Fork that holds a camera ball and its tilt drive. Origin: ball centre; y along the tilt axis, z up, mm.

- Ball: radius 57, 77 wide, 0.4 kg, 5 g bumps.
- Two flanged bearings, 15 x 24 x 5, flange 26 x 1.1, outer faces at y ±47.1.
- Drum below: deck at z −90 with M3 threads at (±22, ±50); rim 124 diameter at z −66 under 1 mm of foam; room inside 118.
- Tilt motor: 28 square, 45 long, pilot 22 diameter, M2.5 on a 23 square, shaft at z −75, lying mostly inside the drum. Its belt runs outside one cheek and needs 0.6 of tensioning.
- Home sensor 5 x 8 x 3 in the other cheek at z −22; M3 travel stop in the drive cheek at z −30.
- Two outer covers: M3 at (±25, −48), (±25, 0), (0, 30).
- Outdoors; 20 a year.

Cheeks, motor plate, feet and pockets point in many directions, and only 20 are needed a year. Printed in PA12 powder they are one piece without tooling. The bearing seats are then reamed in line, and the yoke is painted.

The cheeks are 6 mm thick, 80 mm apart inside, which leaves 1.5 mm beside the ball. Their foot is scooped round to clear it below. The bearings' flanges rest on the outer faces.

Four legs reach 25 mm down past the rim to the drum's deck, so the screws clamp there and the foam only seals. Between two legs a 3 mm plate carries the motor; its slots give the 0.6 mm of belt take-up. Cover screws and stop go into melted-in metal inserts.

A 5 g bump pushes one cheek with 20 N. The cheek is 6 mm thick down to 42 mm below the axis, and 89 mm wide there: 0.84 N m / 534 mm³ is under 2 MPa.

The part in build123d (millimetres):

```python
"""Yoke. The program's origin lies 160 below the ball's centre; the axes point as in the brief."""

import math
from build123d import *

def grid(xs, ys):
    return [(x, y) for y in ys for x in xs]


def both(size, middle=0):
    return (middle - size, middle + size)


CLEAR = {2.5: 2.9, 3: 3.4, 4: 4.5, 5: 5.5, 6: 6.6, 8: 9, 10: 11}
INSERT_HOLE = 4
INSERT_L = 4
EDGE = 0.5
SEAM = 1
DRUM_D = 124
DRUM_TOP = 94
TILT_Z, BALL_R, SLOT_HALF, SCOOP_Z, CHEEK_Y = 160, 57, 40, 101, 46
DRUM_DECK_Z = 65
DRUM_DECK = 5
DRUM_FLOOR = DRUM_DECK_Z + DRUM_DECK
TILT_CENTRES = 75
TILT_MOTOR = (28, 45, 23)
STEPPER_PILOT = 22
TAKE_UP = 0.6  # the motor slides so far in its slots to tension its belt
YOKE_LEGS, LEG_W, LEG_TOP, MOTOR_PLATE_T = grid(both(22), both(50)), 8, 100, 3
COVER_SCREWS = grid(both(25), (112, TILT_Z)) + [(0, TILT_Z + 30)]
TILT_SEAT_D = 24.03
BALL_GAP = 1.5
STOP_PIN_R = 30
TILT_SENSOR_R = 22
TILT_SENSOR = (5, 8, 3)


def shifted(spots, by):
    return [(x + by[0], y + by[1]) for x, y in spots]


def level(z):
    return Plane.XY.offset(z)


def flipped(spots):
    return [(x, -y) for x, y in spots]


def discs(plane, spots, d):
    with BuildSketch(plane) as sketch:
        with Locations(*spots):
            Circle(d / 2)
    return sketch.sketch


def panel(plane, w, h, r=0, spots=((0, 0),)):
    with BuildSketch(plane) as sketch:
        with Locations(*spots):
            RectangleRounded(w, h, r) if r else Rectangle(w, h)
    return sketch.sketch


def slot(plane, length, width, spots=((0, 0),), angle=0):
    with BuildSketch(plane) as sketch:
        with Locations(*spots):
            SlotOverall(length, width, rotation=angle)
    return sketch.sketch


def holes(plane, spots, d, depth):
    extrude(discs(plane, spots, d), -depth, dir=plane.z_dir, mode=Mode.SUBTRACT)


def dome(radius, foot):
    """The head's upright body with its round top."""
    with BuildPart() as part:
        with BuildSketch(Plane.XZ):
            with BuildLine():
                Polyline((0, TILT_Z + radius), (0, foot), (radius, foot), (radius, TILT_Z))
                RadiusArc((radius, TILT_Z), (0, TILT_Z + radius), -radius)
            make_face()
        revolve(axis=Axis.Z)
    return part.part


def between(y0, y1):
    """All that lies between two planes across the tilt axis."""
    return Solid.make_box(4 * DRUM_D, y1 - y0, 4 * DRUM_D, Plane((-2 * DRUM_D, y0, -DRUM_D)))


def cheek(y):
    """The plane across the tilt axis at y, looking outward; x and z read as (x, -z) on the drive side."""
    return Plane((0, y, 0), x_dir=(1, 0, 0), z_dir=(0, math.copysign(1, y), 0))


def globe(radius, half):
    """A ball about the Y axis, cut flat at both sides."""
    rim = math.sqrt(radius**2 - half**2)
    with BuildPart() as part:
        with BuildSketch():
            with BuildLine():
                Polyline((-rim, -half), (0, -half), (0, half), (-rim, half))
                ThreePointArc((-rim, half), (-radius, 0), (-rim, -half))
            make_face()
        revolve(axis=Axis.Y)
    return part.part


TILT_MOTOR_Z, STOP_PIN = TILT_Z - TILT_CENTRES, [(0, TILT_Z - STOP_PIN_R)]
TILT_MOTOR_SCREWS = grid(both(TILT_MOTOR[2] / 2), both(TILT_MOTOR[2] / 2, TILT_MOTOR_Z))

foot, motor = DRUM_TOP + SEAM, TILT_MOTOR[0] + 0.6
with BuildPart() as part:
    add(dome(DRUM_D / 2, foot))
    add(between(-CHEEK_Y, CHEEK_Y), mode=Mode.INTERSECT)
    with BuildSketch(Plane.YZ):
        with Locations((0, SCOOP_Z + TILT_Z)):
            SlotOverall(2 * TILT_Z, 2 * SLOT_HALF, rotation=90)
    extrude(amount=DRUM_D, both=True, mode=Mode.SUBTRACT)
    add(Pos(0, 0, TILT_Z) * Rot(0, 90, 0) * globe(BALL_R + BALL_GAP - 0.2, SLOT_HALF), mode=Mode.SUBTRACT)
    for x, y in YOKE_LEGS:
        extrude(slot(level(DRUM_FLOOR), abs(y) - SLOT_HALF + LEG_W / 2, LEG_W, [(x, math.copysign(abs(y) + SLOT_HALF + LEG_W / 2, y) / 2)], 90), LEG_TOP - DRUM_FLOOR)
    extrude(panel(level(DRUM_FLOOR), 2 * YOKE_LEGS[1][0], MOTOR_PLATE_T, spots=[(0, SLOT_HALF + MOTOR_PLATE_T / 2)]), LEG_TOP - DRUM_FLOOR)
    extrude(panel(level(foot), motor, 2 * SLOT_HALF), TILT_MOTOR_Z + motor / 2 - foot, mode=Mode.SUBTRACT)
    extrude(panel(level(foot), motor + 2, CHEEK_Y, spots=[(0, SLOT_HALF + MOTOR_PLATE_T + CHEEK_Y / 2)]), LEG_TOP - foot, mode=Mode.SUBTRACT)
    holes(level(LEG_TOP), YOKE_LEGS, CLEAR[3], LEG_TOP - DRUM_FLOOR)
    for spots, d in (([(0, TILT_MOTOR_Z)], STEPPER_PILOT + 0.5), (TILT_MOTOR_SCREWS, CLEAR[2.5])):
        extrude(slot(cheek(SLOT_HALF), d + TAKE_UP, d, shifted(flipped(spots), (0, TAKE_UP / 2)), 90), CHEEK_Y - SLOT_HALF, mode=Mode.SUBTRACT)
    with Locations(*[Pos(0, 0, TILT_Z) * cheek(y).location for y in both(CHEEK_Y)]):
        CounterSinkHole(TILT_SEAT_D / 2, TILT_SEAT_D / 2 + EDGE, CHEEK_Y, 90)
    holes(cheek(CHEEK_Y), flipped(COVER_SCREWS + STOP_PIN), INSERT_HOLE, INSERT_L + 1)
    holes(cheek(CHEEK_Y), flipped(STOP_PIN), CLEAR[3], CHEEK_Y - SLOT_HALF + 1)
    holes(cheek(-CHEEK_Y), COVER_SCREWS, INSERT_HOLE, INSERT_L + 1)
    extrude(panel(cheek(-CHEEK_Y), TILT_SENSOR[0] + 0.4, TILT_SENSOR[1] + 0.4, spots=[(0, TILT_Z - TILT_SENSOR_R)]), -TILT_SENSOR[2] - 1.5, mode=Mode.SUBTRACT)

result = part.part
```
